We need 500 covers a year for the cable duct in the underside of a linear stage's steel base. The duct is 4.5 mm wide. Its middle line runs from x -79 to x 137 at y -11.5, then turns to y 24.5 at x 137 (x from the base's mid-length, y from its centre line).

Round it lies a recess 1.4 mm deep. Its edges are 4.2 mm outside and 8.5 mm inside that middle line, and its outer corners have a radius of 3.2. M2 threads in the recess floor lie at (-74, -6.5), (29, -6.5), (132, -6.5) and (132, 17).

The base is bolted flat to a machine bed, so nothing may stand proud of the underside. The cover only keeps nine thin wires in and dust and oil mist out.

With no load to speak of, the cover has to be flat, rustproof and thinner than its 1.4 mm recess. Stainless 304 sheet of 1.2 mm stays 0.2 mm below the underside, so the base still sits on its own ground face.

The L-shaped outline is laser-cut, 0.2 mm inside the recess all round. That makes a strip 12.3 mm wide. It is wider on the inner side of the duct, because the screws stand there, 5 mm from the duct's middle line and clear of the wires.

The M2 heads must sink into the sheet. Each hole is 2.9 mm, countersunk to 4.5 mm. The countersink is then 0.8 mm deep and leaves a land of 0.4 mm, where a hole of normal clearance would end in a thinner edge.

CAD program (CadQuery, mm):

```python
"""Duct cover."""

import cadquery as cq

SUNK_HEAD, SUNK_HOLE = 4.5, 2.9  # ISO 10642 M2 in sheet: the head, and the hole that leaves a land under the countersink
STROKE = 200
FLAG_X = (-8.5, 1.5)
FLAG_Y = -10
TRIP = STROKE / 2 + 1.5
SENSOR_X = (FLAG_X[0] - TRIP, FLAG_X[1], FLAG_X[1] + TRIP)  # tail limit, home, motor limit
DROP_X, DROP_RUN = 34, 3
DUCT_Y = FLAG_Y - 1.5
DUCT_X = SENSOR_X[2] + DROP_X
COVER_T, COVER_OUT, COVER_IN, COVER_R = 1.2, 4, 8.3, 3  # its edges from the middle of the duct
COVER_SCREW_X = (-74, 29)
COVER_SCREW_Y = 17
COVER_SCREW_IN = 5
RISER_Y = 24.5
DROPS = [(x + DROP_X, DUCT_Y) for x in SENSOR_X]
DUCT = [(DROPS[0][0] - DROP_RUN, DUCT_Y), (DUCT_X, DUCT_Y), (DUCT_X, RISER_Y)]
COVER_SCREWS = [*[(x, DUCT_Y + COVER_SCREW_IN) for x in (*COVER_SCREW_X, DUCT_X - COVER_SCREW_IN)], (DUCT_X - COVER_SCREW_IN, COVER_SCREW_Y)]


def duct_corners(outer, inner):
    """An L along the cable duct as corners (x, y), with its edges so far outside and inside the duct's middle line."""
    (x0, y0), (x1, _), (_, y1) = DUCT
    return [(x0 - outer, y0 - outer), (x1 + outer, y0 - outer), (x1 + outer, y1 + outer), (x1 - inner, y1 + outer), (x1 - inner, y0 + inner), (x0 - outer, y0 + inner)]


cover = (
    cq.Workplane("XY")
    .polyline(duct_corners(COVER_OUT, COVER_IN))
    .close()
    .extrude(COVER_T)
    .edges("|Z and (<X or >X or >Y)")  # all but the inside corner of the L
    .fillet(COVER_R)
)

# The screws enter from below, where the workplane's y axis points to -Y
cover = (
    cover.faces("<Z")
    .workplane(origin=(0, 0, 0))
    .pushPoints([(x, -y) for x, y in COVER_SCREWS])
    .cskHole(SUNK_HOLE, SUNK_HEAD, 90)
)

result = cover
```
